This is the load-bearing frame of a pool robot's lid. Datum: floor, mid-width, midway between axles; y rearward, z up, mm.

The lid turns 90° about y 193, z 229. Two hinge brackets screw on from below at x ±98 and ±112, y 104 and 138, z 252. Shut, the lid rests at (±135, −128, 233) on a housing whose top reaches z 254. An outer skin is screwed on from below at (±70, −132, 245) and (±48, 112, 273). A foam block hangs from (±66, 130, 240) and bears up at z 260. The latch pivots at y −178, z 225, with 4.8 mm trunnions out to x ±46; its hooks pass down at x ±37. Its spring, 7.4 across, stands at (0, −154, 234). A canister handle rises to z 270 within x ±58, y −88 to −75. Round it a coaming 2.9 thick, with an opening x ±123, y −150 to 78, ends 0.3 under the deck; it is notched for the gussets at x ±51. From y 182 back the skin has an exhaust opening, at least x ±55 wide, which fins on the frame bar.

Someone may push the open lid's front edge with 50 N, 390 from the hinge. Outdoor pool, 5,000 a year.

The push on the open lid governs. It makes 50 N × 0.39 m = 19.5 N m, or 9.8 N m at each bracket. Taken in full over screw rows 34 mm apart, that is at most 287 N, shared by two screws. I therefore tie the bracket bosses to the deck with ribs running fore and aft, and add long ribs near both edges.

The frame is moulded in ASA for the sun, with a 2.5 mm deck and a skirt that clears the housing by 0.8 mm. A window 208 × 160 mm lets the canister's handle rise through the deck. Towers under the skin's bosses take screws from below, so none shows outside.

At the front the trunnions drop into open seats, and slots 10.6 mm wide pass the hooks. A peg centres the spring. Two posts meet the housing's rests, and the ribs over the foam end at z 260 to back it.

The six gussets under the front of the deck, at x ±51, ±82 and ±98, have 1° of draft on each side, like the other ribs; parallel sides would drag in the mould. The draft starts from a slope along the deck, which keeps the gussets between 1.6 and 1.9 mm thick. Started from one level, it would make the long ones 1.3 mm thicker at the rear than at the front, and the deck could sink over them. The short ones' front ends lean with the pull too, and the long ones' end within the skirt.

The model, in FreeCAD:

```python
"""Lid frame."""

import math
import FreeCAD as App
import Part
from FreeCAD import Vector

DRAFT, PIN_DRAFT = 1, 0.55  # degrees: on most walls along the mould's pull, and on the screws' pilot holes
WALL = 3  # under the heads of the skin's screws
SKIN = 2.5  # deck and skirt
PILOT = 3.1
CLEAR = 4.4
POST = 8
HEAD_ROOM = 8.8
DECK = tuple(((0, y, z), (60, y, z), (120, y, z - 3), (175, y, z - 10)) for y, z in (
    (225, 265), (170, 269), (90, 271), (0, 269), (-60, 262), (-110, 250), (-155, 232), (-190, 215), (-215, 199)))
FLANK = tuple(((0, y, z), (70, y, z), *((x, y + drop * math.sin(math.radians(slope)), z - drop * math.cos(math.radians(slope))) for x, drop in (
    (edge - 16, 1), (edge - 2, 2), (edge + 7, 2 + fall / 5), (edge / 2 + 88, 2 + fall * 0.7), (172, 2 + fall)))) for y, z, slope, edge, fall in (
    (110, 252, 0, 140, 36), (40, 252, 0, 140, 36), (-20, 253, 2, 141, 38), (-80, 246, 10, 146, 38), (-130, 233, 18, 149, 36), (-170, 218, 28, 149, 30),
    (-201, 199, 42, 141, 21), (-223, 171, 60, 129, 14), (-234, 143, 80, 121, 9), (-235, 115, 88, 127, 4), (-238, 80, 88, 138, 3)))
BODY_PLAN = [(166, -260), (166, 204), (157, 212), (0, 219, 3000)]
BODY_FOOT, BODY_DRAFT = 97, 0.7  # the housing's lowest edge
BODY_TOP, BODY_EAVE = 254, 226  # the rear block: its top, and where its facets start
BODY_RIDGE = [(0, 201), (128, 191), (142, 184), (160, 60), (128, -22)]
BODY_EAVES = [(0, 223), (168, 218), (176, 208), (169, 72), (140, -30)]
HOOK_X = 37
AIR_HOLE = 5
REAR_FACET = [(209.6, 260), (210.6, 234.6), (226, 227), (226, 260)]  # leaves a crescent over the rear eave
LID_RESTS, LID_REST_Z = [(135, -128)], 233
HINGE_X = 105
LID_GAP, LID_BEVEL = 0.8, 5
LID_PLAN = [(0, -200, 380), (104, -177), (150, -159.5, 8), (146, -90, 2500), (143, -10), (160, 61), (141, 189, 8), (0, 211, 780)]
LID_HEM = [(5, 236), (20, 242), (35, 246), (54, 254), (54, 200), (5, 200)]  # where its skirt runs out on the housing's facet
LID_WINDOW = (-104, 104, -102, 58, 10)
EXHAUST_FINS = 15
FIN_PITCH = 7.5
FIN = [(176, 262), (199, 262), (198, 268.5), (184, 279), (177, 279)]
SKIN_SCREWS = [(70, -132, 245), (48, 112, 273)]  # x, y and the boss's end
BRACKET_SCREWS, BRACKET_SEAT = [(x, y) for x in (-7, 7) for y in (104, 138)], 252  # x from the bracket's middle
FLOAT_SCREWS, FLOAT_SEAT, FLOAT_TOP = [(66, 130)], 240, 260
LID_RIBS = [(16, 85, 160, FLOAT_TOP), (80, 85, 160, FLOAT_TOP), *((HINGE_X + x, 85, 161, BRACKET_SEAT) for x, _ in BRACKET_SCREWS[::2]),
            (129, -40, 165, BODY_TOP + 1), (135, -30, 160, BODY_TOP + 1), (141, 22, 120, BODY_TOP + 1)]  # x, from, to, lower edge
LATCH_Y = -178
LATCH_Z = 225
LATCH_EAR = (42.4, 45.4)
LID_VENTS = [(8, 92), (32, 92), (87, 92)]  # let air out from under the deck into the outer skin, which has slots
GUSSET_X = (50, 51.8)
LID_GUSSET = [(-186, 210), (-164, 216), (-152, 228), (-106.5, 246), (-106, 256), (-174, 226)]  # its front end lies within the bevelled skirt
SHORT_GUSSET, SHORT_GUSSET_X = [(-148, 226), (-106.5, 244), (-106, 256), (-148.3, 241)], (82, 98)
SPRING_AT = (0, -154)
SPRING_SEAT = 234
SPRING_PIN = 4


def lean(height, draft=DRAFT):
    return abs(height) * math.tan(math.radians(draft))


def both(half):
    """A whole outline from its half at x >= 0."""
    return [*half, *((-p[0], *p[1:]) for p in reversed(half) if p[0])]


def pairs(*spots):
    """Each spot and its twin on the other side."""
    return [(side * p[0], *p[1:]) for p in spots for side in (1, -1)]


def row(count, pitch, middle=0):
    return [middle + (k - (count - 1) / 2) * pitch for k in range(count)]


def box(x0, x1, y0, y1, r=0):
    return [(x0, y0, r), (x1, y0, r), (x1, y1, r), (x0, y1, r)]


def inset(points, by):
    """An outline (x, y) or (x, y, corner radius), moved inward."""
    turn = math.copysign(1, sum(a[0] * b[1] - a[1] * b[0] for a, b in zip(points, points[1:] + points[:1])))
    moved = []
    for a, p, b in zip(points[-1:] + points[:-1], points, points[1:] + points[:1]):
        u = Vector(p[0] - a[0], p[1] - a[1], 0).normalize()
        v = Vector(b[0] - p[0], b[1] - p[1], 0).normalize()
        step, r = (u + v) * (turn * by / (1 + u.dot(v))), p[2] if len(p) > 2 else 0
        moved.append((p[0] - step.y, p[1] + step.x, r and max(r - by * turn * math.copysign(1, u.cross(v).z), 0.4)))
    return moved


def loop(points, z):
    """A closed wire round an outline, with its corners rounded; z is one height, or one for each corner."""
    spots = [Vector(p[0], p[1], h) for p, h in zip(points, z if isinstance(z, list) else [z] * len(points))]
    bends = []
    for a, p, b, given in zip(spots[-1:] + spots[:-1], spots, spots[1:] + spots[:1], points):
        if len(given) < 3 or not given[2]:
            bends.append((p, p, p))
            continue
        u, v = (a - p).normalize(), (b - p).normalize()
        reach = given[2] / math.tan(Vector(u.x, u.y, 0).getAngle(Vector(v.x, v.y, 0)) / 2)
        half = u.getAngle(v) / 2
        bends.append((p + u * reach, p + (u + v).normalize() * (reach * (1 - math.sin(half)) / math.cos(half)), p + v * reach))
    edges = []
    for bend, following in zip(bends, bends[1:] + bends[:1]):
        if bend[0] is not bend[2]:
            edges.append(Part.Arc(*bend).toShape())
        if (following[0] - bend[2]).Length > 1e-5:
            edges.append(Part.LineSegment(bend[2], following[0]).toShape())
    return Part.Wire(edges)


def stack(*levels):
    """A solid ruled through outlines, each given as (outline, height)."""
    return Part.makeLoft([loop(*level) for level in levels], True, True)


def prism(points, z0, z1, draft=DRAFT):
    """An outline at z0, drawn out to z1 and narrowing by the draft (widening, if that is negative)."""
    if draft:
        return stack((points, z0), (inset(points, lean(z1 - z0, draft)), z1))
    return Part.Face(loop(points, z0)).extrude(Vector(0, 0, z1 - z0))


def turned(profile, at=(0, 0)):
    """A profile (radius, height), revolved."""
    points = [Vector(r, 0, z) for r, z in profile]
    face = Part.Face(Part.makePolygon(points + points[:1]))
    return face.revolve(Vector(0, 0, 0), Vector(0, 0, 1), 360).translated(Vector(at[0], at[1], 0))


def peg(d, z0, z1, at=(0, 0), draft=DRAFT):
    """A round boss or core pin: d across at z0, narrowing toward z1."""
    return turned([(0, z0), (d / 2, z0), (d / 2 - lean(z1 - z0, draft), z1), (0, z1)], at)


def post(at, face, root, d=POST):
    """A screw boss whose end lies at face."""
    return peg(d, face, root, at, -DRAFT)


def pilot(at, face, floor, d=PILOT):
    """The cored hole for a thread-forming screw, with its lead-in."""
    way, r = math.copysign(1, floor - face), d / 2 + 0.05
    return turned([(0, face), (r + 0.5, face), (r, face + way * 0.5), (r - lean(floor - face, PIN_DRAFT), floor), (0, floor)], at)


def hole(at, z0, z1, d=CLEAR):
    return peg(d, z0, z1, at, 0)


def blend(points, t):
    """The point at t (0 to 1) of the cubic B-spline that the points steer."""
    spans = len(points) - 3
    knots, k = [0, 0, 0, *range(spans + 1), spans, spans, spans], min(max(int(t * spans), 0), spans - 1)
    near = list(points[k:k + 4])
    for step in (1, 2, 3):
        for j in range(3, step - 1, -1):
            share = (t * spans - knots[k + j]) / (knots[k + j + 4 - step] - knots[k + j])
            near[j] = tuple(a + (b - a) * share for a, b in zip(near[j - 1], near[j]))
    return near[3]


def under(net, depth=0, way=(0, 0, -120)):
    """All that lies under a sculpted surface, or depth below it. net: its rows from rear to front, each the half from the middle outward."""
    rows = [both(list(reversed(half))) for half in net]

    def spot(s, t):
        return Vector(*blend([blend(points, t) for points in rows], s))

    def sunk(s, t):
        normal = (spot(s, t + 1e-3) - spot(s, t - 1e-3)).cross(spot(s + 1e-3, t) - spot(s - 1e-3, t)).normalize()
        return spot(s, t) - normal * depth

    along, across = 2 * (len(rows) - 3), 2 * (len(rows[0]) - 3)
    sections = []
    for i in range(along + 1):
        curve = Part.BSplineCurve()
        curve.interpolate(Points=[sunk(i / along, j / across) for j in range(across + 1)], Parameters=[float(j) for j in range(across + 1)])
        sections.append(Part.Wire([curve.toShape()]))
    return Part.makeLoft(sections, False, False, False, 8).Faces[0].extrude(Vector(*way))


def height(solid, x, y):
    upright = Part.makeLine(Vector(x, y, 0), Vector(x, y, 400))
    return max(v.Z for v in solid.common(upright).Vertexes)


def sideways(section, x0=-200, x1=200):
    """An outline in y and z, drawn out along x."""
    return prism(section, x0, x1, 0).rotated(Vector(0, 0, 0), Vector(1, 1, 1), 120)


def twins(shape):
    return [shape, shape.mirror(Vector(0, 0, 0), Vector(1, 0, 0))]


def flank(depth):
    return under(FLANK, depth, (0, 100, -200))


def body_form(depth):
    """The form that lies depth inside the housing's outside (outside it, if that is negative)."""
    eaves, ridge = inset(both(BODY_EAVES), depth), inset(both(BODY_RIDGE), depth * 0.7)
    form = flank(depth).fuse(stack((inset(eaves, -3), 60), (eaves, BODY_EAVE - depth * 0.4), (ridge, BODY_TOP - depth)))
    form = form.cut(sideways(inset(REAR_FACET, -depth)))
    return form.common(prism(inset(both(BODY_PLAN), depth - lean(BODY_FOOT - 84, BODY_DRAFT)), 84, 280, BODY_DRAFT))


def on_hinges(spots):
    return [(side * HINGE_X + x, y) for side in (1, -1) for x, y in spots]


def lid_outline(depth=0):
    """The lid frame's bevelled edge."""
    deck = under(DECK)
    plan = inset(both(LID_PLAN), depth)
    edge = [height(deck, *p[:2]) - LID_BEVEL - depth / 2 for p in both(LID_PLAN)]
    return stack((inset(plan, -1.5), 180), (plan, edge), (inset(plan, 7), [z + 10 for z in edge]), (inset(plan, 9), 300))


def gusset_sides(x):
    """The room between a gusset's drafted sides. It slopes along with the deck, so that the gusset's root is about as thick all along."""
    return stack(*((box(x - half, x + half, -190, -100), [203 + rise, 203 + rise, 241 + rise, 241 + rise]) for half, rise in ((0.75, 0), (0.75 + lean(25), 25))))


def make_lid_frame():
    room = under(DECK, SKIN).common(lid_outline(SKIN))
    frame = under(DECK).common(lid_outline())
    proud = [peg(13, z, z - 12, (x, y), -DRAFT) for x, y, z in pairs(*SKIN_SCREWS)]  # towers under the skin's bosses
    proud.append(peg(11, SPRING_SEAT, SPRING_SEAT - 9, SPRING_AT, -DRAFT))
    proud += twins(prism(box(*LATCH_EAR, LATCH_Y - 5, LATCH_Y + 6), LATCH_Z + 2, 214, -DRAFT))
    proud += [prism(box(x - 0.85, x + 0.85, 170, 200), 261, 281).common(sideways([(y - (x / 25) ** 2, z) for y, z in FIN])) for x in row(EXHAUST_FINS, FIN_PITCH)]
    frame = frame.fuse(proud)
    frame = frame.cut(room)
    frame = frame.cut([body_form(-LID_GAP), *(peg(12, LID_REST_Z + LID_GAP, 220, at, -DRAFT) for at in pairs(*LID_RESTS))])
    frame = frame.cut([sideways(LID_HEM, x0, x1) for x0, x1 in ((140, 170), (-170, -140))])

    hanging = [post(at, BRACKET_SEAT, 275) for at in on_hinges(BRACKET_SCREWS)] + [post(at, FLOAT_SEAT, 275) for at in pairs(*FLOAT_SCREWS)]
    hanging += [prism(box(x - 0.7, x + 0.7, y0, y1), z, 275, -DRAFT) for x, y0, y1, z in pairs(*LID_RIBS)]
    hanging += [post(at, LID_REST_Z, 250, 4) for at in pairs(*LID_RESTS)]
    gussets = [(LID_GUSSET, sum(GUSSET_X) / 2), *((SHORT_GUSSET, x) for x in SHORT_GUSSET_X)]
    hanging += [sideways(outline).common(sides) for outline, x in gussets for sides in twins(gusset_sides(x))]
    below = under(DECK, 1)
    frame = frame.fuse([shape.common(below) for shape in hanging])
    frame = frame.fuse(peg(5.6, SPRING_SEAT, SPRING_SEAT + SPRING_PIN, SPRING_AT)).removeSplitter()

    frame = frame.cut([prism(box(*LID_WINDOW), 220, 290, -DRAFT), peg(6.5, SPRING_SEAT - 12, SPRING_SEAT - SKIN, SPRING_AT)])
    frame = frame.cut([peg(AIR_HOLE, 258, 275, at, -DRAFT) for at in pairs(*LID_VENTS)])
    frame = frame.cut(twins(prism(box(HOOK_X - 5.4, HOOK_X + 5.2, LATCH_Y - 5.5, LATCH_Y + 2.62), 205, LATCH_Z + 4, 0)))  # slots for the hooks
    latch_slot = [(LATCH_Y - 2.6, LATCH_Z - 2.65, 2.55), (LATCH_Y + 2.6, LATCH_Z - 2.65, 2.55), (LATCH_Y + 2.75, 230), (LATCH_Y - 2.75, 230)]
    frame = frame.cut([sideways(latch_slot, x0, x1) for x0, x1 in ((42, 47), (-47, -42))])
    for x, y, z in pairs(*SKIN_SCREWS):
        frame = frame.cut([peg(HEAD_ROOM, z - WALL, z - 16, (x, y), -DRAFT), hole((x, y), z - 5, z + 1)])
    frame = frame.cut([pilot(at, BRACKET_SEAT, BRACKET_SEAT + 12) for at in on_hinges(BRACKET_SCREWS)] + [pilot(at, FLOAT_SEAT, 265) for at in pairs(*FLOAT_SCREWS)])
    return frame.removeSplitter()


result = make_lid_frame()
Part.show(result)
```
